- 30,000 a year, for the end of a carburetor's secondary throttle shaft.
- It turns the shaft 78° clockwise to open, takes the closing spring, and lets a horn on the primary linkage push stuck throttles shut at idle.
- Datum: shaft axis and shoulder; x right, y up, seen from outside, throttles shut.
- Shaft end: 8 mm with two flats 5.5 mm apart, 1.3 mm long, sloping 10° down to the right; M4 thread in the end.
- Link: a 3 mm wire hook at (1.5, 10), pulling with up to 21 N.
- Spring: a 1 mm leg lying along y -7.8 out to x -12.4, 1 mm inside the shoulder, pressing down with up to 80 Nmm.
- Horn: 4 mm radius, centred at (19.8, 14.6), 7.7 to 9.7 mm outside the shoulder. It presses up and to the left with up to 40 N, and leaves as the throttles open.
- Engine-bay heat, damp and fuel vapour.

The horn works well outside the shoulder and the spring inside it, so this lever needs tabs both ways. A stamping does that in one piece: 1.5 mm DC01, blanked, formed and zinc plated.

A double-D hole carries the torque. The plate is 0.2 mm thicker than the flats are long, so the end screw clamps the lever and not the shaft. The link's hole is 3.2 mm.

For the horn, a 7 mm neck turns outward into a shoe that reaches 11 mm from the shoulder. The 40 N act about 8 mm above the plate's middle, so the neck sees 320 Nmm / 2.6 mm³ = 122 MPa, which this steel bears. Both ends of the shoe are bent back, by 35° and 30°, so the returning horn slides onto a slope and can't catch an edge.

The spring's leg lies on the edge of a 5 mm tab, bent inward at 228°.

The model, in OpenSCAD:

```openscad
// Secondary lever.

$fn = 96;

NEUTRAL = 0.38;
SHAFT = 8;
KEY = 2.75;
EYE = 3.2;
LEVER = 1.5;
SECONDARY_SET = -10;
SECONDARY_PIN = [1.5, 10];
eps = 0.01;

// A point turned anticlockwise and set off from a pivot.
function swing(point, angle, about = [0, 0]) =
    let (c = cos(angle), s = sin(angle))
    [about.x + c * point.x - s * point.y, about.y + s * point.x + c * point.y];

// The angle at which a belt leaves circle a for circle b.
function out(a, b) =
    atan2(b.y - a.y, b.x - a.x) - acos((a.z - b.z) / norm([b.x - a.x, b.y - a.y]));

// The angle a belt wraps round a circle: anticlockwise, or clockwise in a hollow.
function wrap(angle, r) = (angle % 360 + 360) % 360 - (r < 0 ? 360 : 0);

// The outline inside a belt laid anticlockwise round circles [x, y, r]; a negative r is a hollow.
module belt(circles, start = [0, 0], heading = 0) {
    n = len(circles);
    outs = [for (i = [0 : n - 1]) out(circles[i], circles[(i + 1) % n])];
    translate(start) rotate(heading) polygon([
        for (i = [0 : n - 1])
            let (
                c = circles[i],
                first = outs[(i + n - 1) % n],
                sweep = wrap(outs[i] - first, c.z),
                steps = c.z == 0 ? 0 : ceil(abs(sweep) * $fn / 360)
            )
            for (k = [0 : steps])
                swing([c.z, 0], first + sweep * k / max(steps, 1), [c.x, c.y])
    ]);
}

function oblong(x0, x1, y0, y1, r) =
    [[x0 + r, y0 + r, r], [x1 - r, y0 + r, r], [x1 - r, y1 - r, r], [x0 + r, y1 - r, r]];

// Flat length of a bend whose inside radius is one thickness.
function bend_zone(angle) = abs(angle) * PI / 180 * (1 + NEUTRAL) * LEVER;

// Height of the axis of a bend.
function bend_height(angle) = angle > 0 ? 2 * LEVER : -LEVER;

// One face of a bend in side view, run on by eps into the plate at both ends.
function bend_face(r, angle) =
    let (
        a = abs(angle),
        s = sign(angle),
        height = bend_height(angle),
        steps = ceil(a * $fn / 360)
    )
    [
        [-eps, height - s * r],
        for (i = [0 : steps])
            let (t = a * i / steps) [r * sin(t), height - s * r * cos(t)],
        [r * sin(a) + eps * cos(a), height - s * r * cos(a) + s * eps * sin(a)]
    ];

module knee(width, angle) {
    outer = bend_face(2 * LEVER, angle);
    inner = bend_face(LEVER, angle);
    rotate([90, 0, 0])
        linear_extrude(width, center = true)
            polygon(concat(outer, [for (i = [len(inner) - 1 : -1 : 0]) inner[i]]));
}

// Folds a flange. A bend is (where it starts, the way the flange lies, width, angle up);
// room is the [length, width] that holds the flange, and nothing else, beyond the start.
module fold(start, heading, width, angle, room) {
    zone = bend_zone(angle);
    height = bend_height(angle);

    module beyond(x)
        translate([x, -room.y / 2, -20]) cube([room.x - x, room.y, 40]);

    difference() {
        children();
        translate(start) rotate(heading) beyond(0);
    }
    translate(start) rotate(heading) {
        knee(width, angle);
        translate([0, 0, height]) rotate([0, -angle, 0]) translate([-zone, 0, -height])
            intersection() {
                rotate(-heading) translate(-start) children();
                beyond(zone);
            }
    }
}

// A tab to add to the blank; height is what stands beyond the bend.
module tab(start, heading, width, height, angle = 90) {
    belt(oblong(-2.5, bend_zone(angle) + height, -width / 2, width / 2, min(0.8, height)), start, heading);
}

neck = [13, 17.3];
heading = -32;
shoe = swing([bend_zone(90) + 4.5, 0], heading, neck);
tail = swing([12, 0], 228);

// A circle [x, y, r] placed from the neck.
function by_neck(x, y, r) = concat(swing([x, y], heading, neck), [r]);

module keyhole() {
    rotate(SECONDARY_SET + 180)
        intersection() {
            circle(SHAFT / 2 + 0.025);
            square([2 * SHAFT, 2 * (KEY + 0.05)], center = true);
        }
}

module blank() {
    linear_extrude(LEVER)
        difference() {
            union() {
                belt([
                    [0, 0, 8],
                    by_neck(-1, -5.5, -2),
                    by_neck(0, -3.5, 0),
                    by_neck(0, 3.5, 0),
                    [5.5, 16.5, 7.4],
                    [-7.5, 9, -3.5]
                ]);
                belt([[0, 0, 7], [10, 0, 3]], heading = 228);
                belt(oblong(-3.5, 3.5, -10, 8, 1.5), shoe, heading);
                tab(neck, heading, 7, 4);
                tab(tail, 228, 5, 12.5, -90);
            }
            keyhole();
            translate(SECONDARY_PIN) circle(EYE / 2);
        }
}

fold(neck, heading, 7, 90, [12, 20])
    fold(swing([0, 4], heading, shoe), heading + 90, 7, 35, [8, 8])
        fold(swing([0, -4], heading, shoe), heading - 90, 7, 30, [8, 8])
            fold(tail, 228, 5, -90, [16, 6])
                blank();
```
